The lowest front panel of a mobile robot is its bumper: it rides on a sliding carrier and moves back 5 mm when it meets an obstacle, against 26 to 42 N of spring force. It spans heights from 39 to 173 mm, where a laser's viewing slot begins. Forward of the wheel axle, the fixed front cover above reaches 342 mm, and the bumper must meet obstacles before it. The side skins' inner edges stand 231 mm out and 201 forward at the bottom, 235 and 231 at the top. The carrier's fingers follow the panel and take M5 screws at ±40 and ±135 mm (height 140) and at ±88 and ±172 (height 101). Behind it, 290 forward on the middle line, a small laser looks out between heights 44 and 76. 600 a year.

It must take knocks without cracking and stay light on its springs. ABS, 3 mm thick, does both, and at this volume it is thermoformed, trimmed on a router and painted.

The plan is one arc that reaches 350 mm forward. In the middle that is 8 mm ahead of the front cover, more than the 5 mm of travel, so a wall square ahead does not touch the cover even at the end of the stroke. Toward the ends the two arcs run together: the lead falls below 5 mm from about 185 mm off the middle, and is some 2 mm at 220. A post there still meets the bumper first, but it reaches the cover before the stroke is used up. The ends lie inside the side skins and slide back behind them.

The small laser looks through a notch in the lower edge, 280 mm wide at the bottom and 240 at its top, 86 mm above the floor. The notch ends 15 mm below the lower row of screws, which leaves room for nuts bonded to the inside, and the face stays free of holes. The upper edge rolls inward from height 164, which stiffens it beside the laser slot.

The model, in CadQuery:

```python
"""Bumper skin."""

import math
import cadquery as cq

SKIN, SEAM = 3, 1
SKIN_LOW = 39
WAIST = 195
SHOULDER = 369
SIDE_X, SIDE_R = (243, 248, 239), 3600  # half width, and the bow of the sides
EDGE_Y = (201, 231, 186)
EDGE_DROP = 3
BUMPER_Y = (343, 350, 328)
RIM = ((0, 0, 1), (4, 1.2, 1.12), (7.5, 3.6, 1.34), (11, 7.6, 1.6))  # the rolled-in top edge: rise, inset, and the wall's width in walls
SLOT_LOW = 173
BUMPER_SHOULDER = 164
LOW_SLOT_W, LOW_SLOT_Z, LOW_SLOT_SLANT = 280, 86, 20


def swell(sizes, z):
    """A size at height z, on the parabola through its three values."""
    heights = (SKIN_LOW, WAIST, SHOULDER)
    return sum(s * math.prod((z - o) / (h - o) for o in heights if o != h) for s, h in zip(sizes, heights))


def side_x(y, z):
    return swell(SIDE_X, z) - SIDE_R + math.sqrt(SIDE_R**2 - y * y)


def corner(z):
    """Where the end skins slip behind a side skin."""
    y = swell(EDGE_Y, z)
    return side_x(y, z) - EDGE_DROP - SKIN - SEAM, y + SEAM


def bumper_outline(z, inset, height):
    """The outline for height z, drawn at the given height."""
    (x, y), tip, back = corner(z), swell(BUMPER_Y, z), 160
    r = (x * x + (tip - y) ** 2) / (2 * (tip - y))
    half = math.sqrt((r - inset) ** 2 - (back - tip + r) ** 2)
    return (
        cq.Workplane("XY", origin=(0, 0, height))
        .moveTo(half, back)
        .threePointArc((0, tip - inset), (-half, back))
        .close()
        .val()
    )


def hull(wall, shoulder):
    """The solid body behind a skin, less a wall."""
    low = SKIN_LOW - 20
    levels = [low + (shoulder - low) * k / 4 for k in range(5)]
    body = cq.Solid.makeLoft([bumper_outline(z, wall, z) for z in levels])
    rim = cq.Solid.makeLoft([bumper_outline(shoulder, i + wall * w, shoulder + r) for r, i, w in RIM])
    return cq.Workplane(obj=body).union(cq.Workplane(obj=rim))


def end_view(low, high):
    """An end skin between two heights, as seen along y; it follows the inside of the side skins."""
    middle = (low + high) / 2
    return (
        cq.Workplane("XZ")
        .moveTo(-corner(low)[0], low)
        .lineTo(corner(low)[0], low)
        .threePointArc((corner(middle)[0], middle), (corner(high)[0], high))
        .lineTo(-corner(high)[0], high)
        .threePointArc((-corner(middle)[0], middle), (-corner(low)[0], low))
        .close()
    )


def notch_view(width, top, slant):
    return cq.Workplane("XZ").polyline(
        [(-width / 2, SKIN_LOW), (width / 2, SKIN_LOW), (width / 2 - slant, top), (slant - width / 2, top)]
    ).close()


outer = hull(0.0, BUMPER_SHOULDER)
inner = hull(SKIN, BUMPER_SHOULDER)
reach = BUMPER_Y[1] + 10

notch = (
    notch_view(LOW_SLOT_W, LOW_SLOT_Z, LOW_SLOT_SLANT)
    .extrude(reach, both=True)
    .edges("|Y")
    .edges(">Z")
    .fillet(10)
)

result = (
    end_view(SKIN_LOW, SLOT_LOW)
    .extrude(reach, both=True)
    .cut(notch)
    .intersect(outer)
    .cut(inner)
)
```
